All drive electronics of the robot, about 4 kg, go in and out as one unit on this carrier. It stands on M6 rubber buffers 20 mm above the floor, in a dry space 700 × 550 mm. Everything is fitted from above. Datum is its middle, x rearward.

Hole patterns, M5 unless noted:
- two motor drivers at (110, ±190): 176 × 86
- fuse block at (230, 0): 116 × 106
- two contactors at (45, ±45): 70 apart in x
- converter at (-120, -60): 136 in x
- navigation unit at (-180, 225): 156 in x
- safety relay at (-170, -190): 114 in x
- radio receiver at (-252, -85): 90 in x
- circuit board at (-180, 130): M3, x = -80, 0, 80 and y = ±50, held at least 9 mm clear

Field tracks shake it all day. 25 a year.

One flat laser-cut sheet does this job. 5052 at 2.28 mm is thick enough to hold pressed-in nuts, and a plate of 620 × 520 mm reaches past every unit.

Four buffers stand near the corners, at x = ±290 and y = ±240. A fifth, at (-45, 0) between the units, supports the middle, so a flat sheet can do without folded edges. Their holes are 6.6 mm.

The 24 unit screws go into M5 clinch nuts, in 6.4 mm holes. Nobody has to hold a nut underneath, where there is only 20 mm. Six 4.2 mm holes take pressed standoffs for the board. Corners are rounded to 10 mm for handling. In a dry space the alloy stays bare.

The part in CadQuery (millimetres):

```python
"""Tray, drawn where it stands in the robot: the origin lies on the soil under the middle of the drive axle.

The brief's datum, the tray's middle, is at x = TRAY_X, y = 0; x points rearward in both.
"""

import cadquery as cq

SIDES = (-1, 1)
FLOOR_T = 2.28
HEAVY_T = 6.35
TUBE_H = 69.85
SLEEVE = (50.8, 82.55, 2.8)
CLEAR = {3: 3.4, 4: 4.5, 5: 5.5, 6: 6.6, 8: 9, 10: 11, 12: 13, 16: 16.5, 20: 20.5}
CLINCH = {5: (6.4, 8.7, 2), 6: (8.7, 11, 4)}  # hole, body, height
RAIL_Z = 728
CROSS_Z = RAIL_Z + TUBE_H + 2 * SLEEVE[2] + HEAVY_T
DECK_Z = CROSS_Z + TUBE_H / 2
FLOOR_Z = DECK_Z + FLOOR_T
TRAY, TRAY_X, BUFFER_H = (620, 520), -670, 20
TRAY_Z = FLOOR_Z + BUFFER_H + FLOOR_T
BUFFERS = [(TRAY_X + x, y) for x in (-290, 290) for y in (-240, 240)] + [(TRAY_X - 45, 0)]
DRIVER, DRIVER_ATS = (190, 110, 48), [(-560, s * 190) for s in SIDES]
FUSE_BLOCK, FUSE_AT = (130, 130, 34), (-440, 0)
CONTACTOR, CONTACTOR_ATS = (84, 46, 58), [(-625, s * 45) for s in SIDES]
CONVERTER, CONVERTER_AT = (150, 80, 40), (-790, -60)
NAVIGATOR, NAVIGATOR_AT = (170, 66, 44), (-850, 225)
SAFETY_RELAY, SAFETY_AT = (128, 45, 84), (-840, -190)
RADIO_STOP, RADIO_STOP_AT = (104, 90, 40), (-922, -85)
BOARD_AT = (-850, 130)
BOARD_HOLES = [(x, y) for x in (-80, 0, 80) for y in (-50, 50)]
STANDOFF_D = 4.2


def corners(w, h):
    return [(a * w / 2, b * h / 2) for a in SIDES for b in SIDES]


def feet(size):
    """The fixing holes in a bought unit's flange."""
    return corners(size[0] - 14, size[1] - 24) if size[1] > 100 else [(s * (size[0] / 2 - 7), 0) for s in SIDES]


def around(centres, spots):
    return [(x + a, y + b) for x, y in centres for a, b in spots]


TRAY_SCREWS = (around(DRIVER_ATS, feet(DRIVER)) + around(CONTACTOR_ATS, feet(CONTACTOR)) + around([FUSE_AT], feet(FUSE_BLOCK))
               + around([CONVERTER_AT], feet(CONVERTER)) + around([NAVIGATOR_AT], feet(NAVIGATOR)) + around([SAFETY_AT], feet(SAFETY_RELAY))
               + around([RADIO_STOP_AT], feet(RADIO_STOP)))

under = TRAY_Z - FLOOR_T
tray = (
    cq.Workplane("XY", origin=(TRAY_X, 0, under))
    .box(*TRAY, FLOOR_T, centered=(True, True, False))
    .edges("|Z")
    .fillet(10)
)
for d, spots in ((CLEAR[6], BUFFERS), (CLINCH[5][0], TRAY_SCREWS), (STANDOFF_D, around([BOARD_AT], BOARD_HOLES))):
    tray = tray.cut(cq.Workplane("XY", origin=(0, 0, under)).pushPoints(spots).circle(d / 2).extrude(FLOOR_T))

result = tray
```
